A sonar transmitter's ceramic plate, 44 x 12 x 4.5 mm, needs its front face earthed without disturbing the 300 kHz sound that leaves through it. The earth pad is on a circuit level with the plate's rear face. It starts 4.4 mm beyond one end of the plate, and the surrounding frame's opening, 12.2 mm wide, ends 7.1 mm beyond it. A 1.5 mm cork strip, as high as the plate, stands against that end. The rear electrode is live at 530 V peak, 760 V in a fault. The joint is soldered, then everything is flooded with resin, which must leave no air pockets. Forty are needed a year.

Copper foil 0.1 mm thick is laser-cut and bent. A wave in copper at 300 kHz is about 16 mm long, so the foil is far too thin to matter to the sound. A wire soldered to the plate's face would leave a lump under the next layer.

The foil covers the whole 44 x 12 mm face, so the full plate is driven. At one end it narrows to a 6 mm tail, which runs over the cork and turns down 4.5 mm to the pad. The leg stands 5 mm from the plate's end: on the pad, and well away from the live electrode.

The narrow tail leaves about 3 mm open on each side in the 12.2 mm opening. A full-width tail would dam the resin and trap air beside the high voltage. The bend has a 0.5 mm inside radius, so the copper doesn't crack.

The model, in CadQuery:

```python
"""Transmitter ground foil. Origin in the middle of the plate's front face, with z pointing out of it; the tail leaves toward -x."""

import cadquery as cq

ELEMENT_W = 12
ELEMENT_T = 4.5
TX_APERTURE = 44
FOIL_T = 0.1
TX_FOIL_LEG = 5
FOIL_TAIL_W, FOIL_R = 6, 0.5  # the potting passes on both sides of the tail

leg = -TX_APERTURE / 2 - TX_FOIL_LEG
profile = [(0, 0), (0, FOIL_T), (leg - FOIL_T, FOIL_T), (leg - FOIL_T, -ELEMENT_T), (leg, -ELEMENT_T), (leg, 0)]
foil = cq.Workplane("XZ").polyline(profile).close().extrude(FOIL_TAIL_W / 2, both=True)
for x, z, radius in ((leg, 0, FOIL_R), (leg - FOIL_T, FOIL_T, FOIL_R + FOIL_T)):
    foil = foil.edges(cq.selectors.NearestToPointSelector((x, 0, z))).fillet(radius)
plate = cq.Workplane("XY").box(TX_APERTURE, ELEMENT_W, FOIL_T, centered=(True, True, False))

result = foil.union(plate)
```
